This part carries a drone motor's stator and shaft bearings, and closes the electronics housing below. Heights are from the four columns it stands on, at 29 mm radius, through which M3 screws rise 6 mm. The housing's bore is 66.5 mm, and its water vents have their sills at 3 mm. The stator has a 34 mm bore and sits from 12.5 to 22.5 mm. Two 8 x 16 x 5 bearings are needed: the lower at 0 to 5 mm takes 50 N of upward thrust, the upper at 20 to 25 mm floats on a 0.5 mm wave washer. Motor torque peaks at 1.2 N m. Cooling air must pass up through the middle, and three motor leads at 25 mm radius, in a sealing grommet that needs a 7.5 mm hole. Hose water reaches the upper side. Make 24,000 a year.

One casting combines lid, bearing tube and stator hub, so that both bearings and the stator share an axis. A380 is die cast at this volume and also leads heat out of the windings. The seats are turned afterwards.

The lid is a 2 mm plate, 66.2 mm across. Its top is at 3.5 mm, 0.5 mm above the vents' sills, so water runs out. A groove in its rim, 64.1 mm at the root, takes a 1.5 mm O-ring: (66.5 - 64.1)/2 = 1.2 mm of room squeezes it by a fifth.

The lower bearing is pressed into a 15.99 mm seat against a shoulder above it, which takes the thrust. The upper seat is 16.02 mm, so that bearing can slide on its washer. The hub is 33.96 mm with a shoulder under the stator, which is bonded on: 1.2 N m is 71 N at 17 mm radius, or 0.07 MPa in a joint about 10 mm long. Between bearing tube and hub run four curved air ways, at least 4.2 mm wide. Four bosses are tapped M3.

The part in FreeCAD (millimetres):

```python
"""Stator seat. The column tops, from which the brief's heights are measured, are at z = 10.5."""

import math
import FreeCAD as App
import Part
from FreeCAD import Vector

DRAFT = math.tan(math.radians(1.2))  # the cast lead hole
BASE_D = 71
BASE_RIM = 13.5
MOTOR_SCREW_R = 29
SEAT_Z, SEAT_D, SEAT_T, SEAT_TOP = 10.5, 66.2, 2, 35
SEAT_FACE, SEAT_RIM_BORE = BASE_RIM + 0.5, 61.4  # the lid stands above the vents' sills, and sheds water through them
SEAT_GROOVE = (64.1, 11.25, 13.25)
BEARING_D = 16
BEARING_W = 5
STATOR_H = 10
STATOR_BORE = 34
STATOR_Z = 23
LEAD_R, LEAD_ANGLE, LEAD_GROMMET = 25, 105, (7.5, 4.5)
BEARING_SEAT = BEARING_D - 0.01
FLOATING_SEAT = BEARING_D + 0.02


def polar(r, angle, z=0):
    return Vector(r * math.cos(math.radians(angle)), r * math.sin(math.radians(angle)), z)


def turned(profile):
    """Revolves (diameter, height) points about the z axis."""
    points = [Vector(d / 2, 0, z) for d, z in profile]
    face = Part.Face(Part.makePolygon(points + points[:1]))
    return face.revolve(Vector(0, 0, 0), Vector(0, 0, 1), 360)


def around(shape, r, count, first=0.0):
    """Copies evenly spaced on a circle, their x pointing outward."""
    moved = shape.translated(Vector(r, 0, 0))
    return [moved.rotated(Vector(0, 0, 0), Vector(0, 0, 1), first + 360 * k / count) for k in range(count)]


def arc_slot(r, half_angle, w, z):
    """The outline of a round-ended slot of width w along an arc about the z axis."""
    outer, inner = r + w / 2, r - w / 2
    a = half_angle
    end_tip = polar(r, a, z) + polar(w / 2, a + 90)
    start_tip = polar(r, -a, z) + polar(w / 2, -a - 90)
    return Part.Wire([
        Part.Arc(polar(outer, -a, z), polar(outer, 0, z), polar(outer, a, z)).toShape(),
        Part.Arc(polar(outer, a, z), end_tip, polar(inner, a, z)).toShape(),
        Part.Arc(polar(inner, a, z), polar(inner, 0, z), polar(inner, -a, z)).toShape(),
        Part.Arc(polar(inner, -a, z), start_tip, polar(outer, -a, z)).toShape(),
    ])


hub_top, bore, upper = STATOR_Z + STATOR_H, BEARING_SEAT, FLOATING_SEAT

seat = turned([(bore, SEAT_Z + 0.3), (bore + 0.6, SEAT_Z), (STATOR_BORE, SEAT_Z), (STATOR_BORE + 0.4, SEAT_FACE - SEAT_T),
               (SEAT_RIM_BORE - 0.2, SEAT_FACE - SEAT_T), (SEAT_RIM_BORE, SEAT_Z), (SEAT_D, SEAT_Z), (SEAT_D - 0.2, SEAT_FACE),
               (STATOR_BORE + 2.6, SEAT_FACE), (STATOR_BORE + 2, STATOR_Z),
               (STATOR_BORE - 0.04, STATOR_Z), (STATOR_BORE - 0.04, hub_top - 0.4), (STATOR_BORE - 0.84, hub_top),
               (20.4, hub_top), (20.2, SEAT_TOP), (upper + 0.6, SEAT_TOP), (upper, SEAT_TOP - 0.3),
               (upper, SEAT_TOP - BEARING_W), (13.8, SEAT_TOP - BEARING_W),
               (13.2, SEAT_Z + BEARING_W), (bore, SEAT_Z + BEARING_W)])
hub_foot = [e for e in seat.Edges
            if isinstance(e.Curve, Part.Circle)
            and abs(e.Curve.Radius - (STATOR_BORE + 2.6) / 2) < 1e-4
            and abs(e.Curve.Center.z - SEAT_FACE) < 1e-4]
seat = seat.makeFillet(0.6, hub_foot)

ways = [arc_slot(12.8, 27, w, z) for z, w in ((SEAT_Z, 5.4), (SEAT_TOP, 4.2))]
seat = seat.cut(around(Part.makeLoft(ways, True, True), 0, 4, 45))

boss = turned([(0, SEAT_Z), (6.6, SEAT_Z), (6.9, SEAT_FACE - 1), (6.6, SEAT_Z + 6), (0, SEAT_Z + 6)])
seat = seat.fuse(around(boss, MOTOR_SCREW_R, 4, 45)).removeSplitter()

screw_hole = Part.makeCylinder(3 / 2, 6, Vector(0, 0, SEAT_Z))
seat = seat.cut(around(screw_hole, MOTOR_SCREW_R, 4, 45))

root, low, high = SEAT_GROOVE
seat = seat.cut(turned([(root, low), (BASE_D, low), (BASE_D, high), (root, high)]))

lead_r, lead_h = LEAD_GROMMET[0] / 2, SEAT_FACE - SEAT_Z
seat = seat.cut(Part.makeCone(lead_r + DRAFT * lead_h, lead_r, lead_h, polar(LEAD_R, LEAD_ANGLE, SEAT_Z)))

result = seat.removeSplitter()
Part.show(result)
```
